An RF hood encloses the coil on a source base 350 square with corner radii of 10. Its top plate has the same outline, and its underside is 115 above the base. Four posts, 14 across, at (±164.5, ±164.5) carry the top plate. We need the sides: one design, used four times, joined to each other and to the top for good.

On each side a perforated panel of 300 x 90 is riveted from outside, its middle 60 above the base. It has six 4 mm rivets, at 0 and ±120 along and ±38 up. The perforation covers 276 x 52, and fans 40 square reach inward behind some panels.

A conductive foam strip, 1.5 thick, lies on the base's edge and must be squeezed all round to keep the RF in. 120 a year.

Each piece is one side with one corner: a run of 328, a bend, and a lip of 22. Four of them close the ring of 350. Every piece then needs a single bend, and the butt welds lie on flat sheet, away from the corners.

I use 3 mm 5052, which bends and welds well. It is cut by laser, and the whole hood is anodised after welding, except for the lower edge, which must touch the strip with bare metal. The inside radius of 7 gives an outside radius of 10, in line with base and top, and the walls clear the posts by 0.5.

The height is 114, so a gap of 1 stays above the base and squeezes the strip by a third. The posts take the load and set this gap.

The opening of 282 x 62 frees the whole perforation and lets the fans through. It leaves 4.9 of metal to the rivet holes of 4.2.

The part in build123d (millimetres):

```python
"""Hood wall."""

from functools import cache
from build123d import *

RIGHT = (1, 0, 0)
BACK = (0, 1, 0)
ON_BASE = (Align.CENTER, Align.CENTER, Align.MIN)


def spaced(count, pitch):
    return [(k - (count - 1) / 2) * pitch for k in range(count)]


RIVET_HOLE = 4.2
CHAMBER_H = 200
CHAMBER_Z = 455
CHAMBER_TOP = CHAMBER_Z + CHAMBER_H
LID_T = 25
LID_TOP = CHAMBER_TOP + LID_T
SOURCE = 350
SOURCE_R = 10
BASE_H = 60
BASE_TOP = LID_TOP + BASE_H
HOOD_H, HOOD_WALL, HOOD_TOP_T, HOOD_LIP = 120, 3, 5, 22
HOOD_TOP = BASE_TOP + HOOD_H
HOOD_CEILING = HOOD_TOP - HOOD_TOP_T
HOOD_GAP = 1
PANEL_Z = 800
PANEL_WINDOW = (282, 62, 4)
PANEL_RIVETS = [(x, z) for x in spaced(3, 120) for z in spaced(2, 76)]


def facing(point, way):
    """A place whose z runs along way; on upright faces its x lies level."""
    return Plane(point, RIGHT if way[2] else (-way[1], way[0], 0), way).location


def drill(points, way, d, depth):
    with Locations(*[facing(p, way) for p in points]):
        Cylinder(d / 2, depth, align=ON_BASE, mode=Mode.SUBTRACT)


def pocket(point, way, width, height, r, depth):
    with BuildSketch(Plane(facing(point, way))) as outline:
        RectangleRounded(width, height, r)
    extrude(outline.sketch, depth, dir=way, mode=Mode.SUBTRACT)


def folded(plane, path, t, r, width):
    """Sheet with bends of inner radius r; it lies on the left of its path."""
    points = [Vector(p) for p in path]
    left = [(b - a).normalized().rotate(Axis.Z, 90) for a, b in zip(points, points[1:])]
    inner = [p + (a + b) * t / (1 + a.dot(b)) for p, a, b in zip(points, left[:1] + left, left + left[-1:])]
    with BuildSketch(plane) as section:
        Polygon(*points, *inner[::-1], align=None)
        for a, b, *bend in zip(left, left[1:], inner[1:], points[1:]):
            for p, radius in zip(bend, (r, r + t) if a.cross(b).Z > 0 else (r + t, r)):
                fillet([v for v in section.vertices() if (Vector(v) - p).length < 0.001], radius)
    extrude(section.sketch, width, dir=plane.z_dir)


@cache
def make_hood_wall():
    """One side with one corner; four are butt welded into a ring."""
    half, middle = SOURCE / 2, PANEL_Z - BASE_TOP
    with BuildPart() as wall:
        folded(Plane.XY.offset(HOOD_GAP), [(HOOD_LIP - half, -half), (half, -half), (half, HOOD_LIP - half)], HOOD_WALL, SOURCE_R - HOOD_WALL, HOOD_CEILING - BASE_TOP - HOOD_GAP)
        pocket((0, -half, middle), BACK, *PANEL_WINDOW, HOOD_WALL)
        drill([(x, -half, middle + z) for x, z in PANEL_RIVETS], BACK, RIVET_HOLE, HOOD_WALL)
    return wall.part


result = make_hood_wall()
```
